Close the outer side of a welding robot's shoulder hub. The hub is an aluminium casting with a flat face 130 mm across. In its middle is a bore of 96 mm, 18 mm deep. Twelve M8 screw heads, 13 mm across, stand in the bore on an 80 mm circle, and their tops lie 8.4 mm below the face.

A curved slot, between radii of 52 and 64 mm, also opens in the face. It holds a loose plastic insert that ends 0.2 mm below the face, and your part has to keep it in. Through that slot the fitters inspect and grease the cables, so they need to get the cover off without spoiling it. It carries no load, but hot spatter strikes it. No fastener may show or clog.

With no visible fastener allowed, the cover holds by a press fit. It is turned from 6061 bar: a 4 mm disc with a thin ring behind it, painted outside.

The ring measures 96.1 mm for the 96 mm bore. If the casting doesn't give at all, 0.1 / 96 x 69 GPa = 72 MPa arises in the ring, well below yield, so it can be tapped in again and again. It is 8 mm long. The screw heads reach out to a radius of 46.5 mm, under the ring, and this length stops 0.4 mm above them.

The disc rests on the face out to a radius of 60 mm, which traps the insert, and its rim hides the rest of the slot. This rim, 6 mm wide, stands 1.2 mm off the face all round. A flat blade fits into that gap and levers the cover off.

CAD program (CadQuery, mm):

```python
"""Shoulder cover."""

import cadquery as cq

LEAD_IN = 0.5  # chamfer on turned edges and the mouths of seats
STEP_LEAD_IN = 0.4  # the step behind the rim has less room for one


COVER_2_D = 132
COVER_2_THICKNESS = 4
HUB_POCKET_D = 96
COVER_2_PRESS, PRY_GAP = 0.1, 1.2  # the cover is tapped in, and levered off by its rim
SPIGOT_DEPTH = 8

rim_r = COVER_2_D / 2
step_r = (COVER_2_D - 12) / 2
spigot_r = (HUB_POCKET_D + COVER_2_PRESS) / 2
bore_r = (HUB_POCKET_D - 4) / 2

# The half section as (radius, z), revolved about z
cover = (
    cq.Workplane("XZ")
    .polyline([
        (0, 0),
        (bore_r, 0),
        (bore_r, -SPIGOT_DEPTH + LEAD_IN),
        (bore_r + LEAD_IN, -SPIGOT_DEPTH),
        (spigot_r - LEAD_IN, -SPIGOT_DEPTH),
        (spigot_r, -SPIGOT_DEPTH + LEAD_IN),
        (spigot_r, 0),
        (step_r - STEP_LEAD_IN, 0),
        (step_r, STEP_LEAD_IN),
        (step_r, PRY_GAP),
        (rim_r - LEAD_IN, PRY_GAP),
        (rim_r, PRY_GAP + LEAD_IN),
        (rim_r, COVER_2_THICKNESS - LEAD_IN),
        (rim_r - LEAD_IN, COVER_2_THICKNESS),
        (0, COVER_2_THICKNESS),
    ])
    .close()
    .revolve(360, (0, 0, 0), (0, 1, 0))
)

result = cover
```
